A rover's left and right suspension are coupled by two wire ropes. Each side needs a pulley, so two a year. Datum: the ropes' plane on the shaft's axis, z outboard; angles from the rearward direction.

- Shaft: 27 mm, with a key 8 mm wide from z = -6 to 16 that stands 3 mm proud.
- A nut clamps the pulley from z = -7 against a bearing's inner ring at z = 16. Only the ring, 35.4 mm across, may be touched.
- Ropes: 4 mm, leaving rearward at the top and bottom, 52 mm from the axis. Each ends in a swaged nipple of 8 x 16 mm.
- Travel: ±20°. It ends when a 10 mm dowel in the pulley, 41 mm from the axis at 0°, meets a slot in a plate between z = 27 and 35.
- Load: 150 N m, so 2.9 kN in one rope or 3.7 kN on the dowel.

The key decides the material: 150 N m at 13.5 mm is 11.1 kN, on a flank of 3 x 14 mm, or 265 MPa. That asks for 7075-T6. The pulley is turned with its groove and then broached.

The disc is 115 x 14 mm, with a 4.4 mm groove that puts the rope's axis at 52 mm. A 41 mm boss runs out to the bearing, so the key is covered over its whole length. Its last millimetre is turned down to 35.4 mm and touches the inner ring alone.

Each rope ends at 135°. At the end of travel it still lies on 25° of groove. There an 8.2 mm bore runs on in line with the rope and opens at the rim. The rope is laid in from outside and draws its nipple back against the narrower groove.

The dowel's hole is reamed to 9.98 mm for a press fit. Six 24 mm holes save weight.

The model, in FreeCAD:

```python
"""Rope pulley. Each rope is laid into the groove, and draws its nipple back into a bore that is wider than the groove"""

import FreeCAD as App
import Part
from FreeCAD import Vector
from math import cos, hypot, radians, sin


def polar(r, angle):
    return (r * cos(radians(angle)), r * sin(radians(angle)))


LEAD = 0.5  # lead-in chamfer
PLAY = 0.1

SHAFT_END_D = 27
SHAFT_SHOULDER = 34
HOUSING_IN = 250
ROPE_X, ROPE_R, ROPE_D, GROOVE_W = 234, 52, 4, 4.4  # galvanised 7 x 19 rope that breaks at 11 kN, and carries 2.9 kN at the rocker's rated moment
PULLEY_D, PULLEY_W, PULLEY_BOSS, PULLEY_KEY = 115, 14, 41, (8, 22, 4, 3.3)  # DIN 6885 key
PULLEY_WINDOWS, PULLEY_WINDOW_D = [polar(33.5, s * a) for s in (-1, 1) for a in (50, 100, 152)], 24
NIPPLE_D = 8
NIPPLE_ANGLE = 135
NIPPLE_WAY = 35
STOP_R = 41
STOP_SEAT = 9.98
PULLEY_HOLES = [((STOP_R, 0), STOP_SEAT), *((p, PULLEY_WINDOW_D) for p in PULLEY_WINDOWS)]


def section(points):
    """Half the section of a round piece: radius and height. A third number at a corner chamfers it."""
    path = []
    for k, p in enumerate(points):
        if len(p) == 2:
            path.append(Vector(p[0], 0, p[1]))
            continue
        for q in (points[k - 1], points[(k + 1) % len(points)]):
            t = p[2] / hypot(q[0] - p[0], q[1] - p[1])
            path.append(Vector(p[0] + t * (q[0] - p[0]), 0, p[1] + t * (q[1] - p[1])))
    return Part.Face(Part.makePolygon(path + path[:1]))


def rope_groove(pitch):
    """The section of a round groove in which the rope's axis lies at this radius."""
    r = GROOVE_W / 2
    x = pitch + (GROOVE_W - ROPE_D) / 2
    top, bottom = Vector(x, 0, r), Vector(x, 0, -r)
    arc = Part.Arc(top, Vector(x - r, 0, 0), bottom).toShape()
    sides = Part.makePolygon([bottom, Vector(x + 4 * ROPE_D, 0, -r), Vector(x + 4 * ROPE_D, 0, r), top])
    return Part.Face(Part.Wire([arc] + sides.Edges))


def nipple_seat(s):
    """Where the upper (1) or the lower (-1) rope ends on the pulley; z runs on along the rope."""
    along = Vector(*polar(1, s * (NIPPLE_ANGLE + 90)), 0)
    return App.Placement(Vector(*polar(ROPE_R, s * NIPPLE_ANGLE), 0), App.Rotation(Vector(0, 0, 1), along))


def pulley_blank():
    half, boss, bore = PULLEY_W / 2, HOUSING_IN - ROPE_X, SHAFT_END_D / 2 + 0.02
    profile = section([(bore, -half, LEAD), (PULLEY_D / 2, -half, LEAD), (PULLEY_D / 2, half, LEAD), (PULLEY_BOSS / 2, half),
                       (PULLEY_BOSS / 2, boss - 1), (SHAFT_SHOULDER / 2 + 0.7, boss - 1), (SHAFT_SHOULDER / 2 + 0.7, boss), (bore, boss, LEAD)])
    blank = profile.revolve(Vector(0, 0, 0), Vector(0, 0, 1), 360)
    return blank.cut(rope_groove(ROPE_R).revolve(Vector(0, 0, 0), Vector(0, 0, 1), 360))


pulley = pulley_blank()
pulley = pulley.cut(Part.makeBox(SHAFT_END_D / 2 + PULLEY_KEY[3], PULLEY_KEY[0], 4 * PULLEY_W,
                                 Vector(0, -PULLEY_KEY[0] / 2, -2 * PULLEY_W)))
for (x, y), d in PULLEY_HOLES:
    pulley = pulley.cut(Part.makeCylinder(d / 2, PULLEY_W, Vector(x, y, -PULLEY_W / 2)))
for s in (-1, 1):
    nipple_bore = Part.makeCylinder((NIPPLE_D + 2 * PLAY) / 2, NIPPLE_WAY)
    nipple_bore.Placement = nipple_seat(s)
    pulley = pulley.cut(nipple_bore)

result = pulley.removeSplitter()
Part.show(result)
```
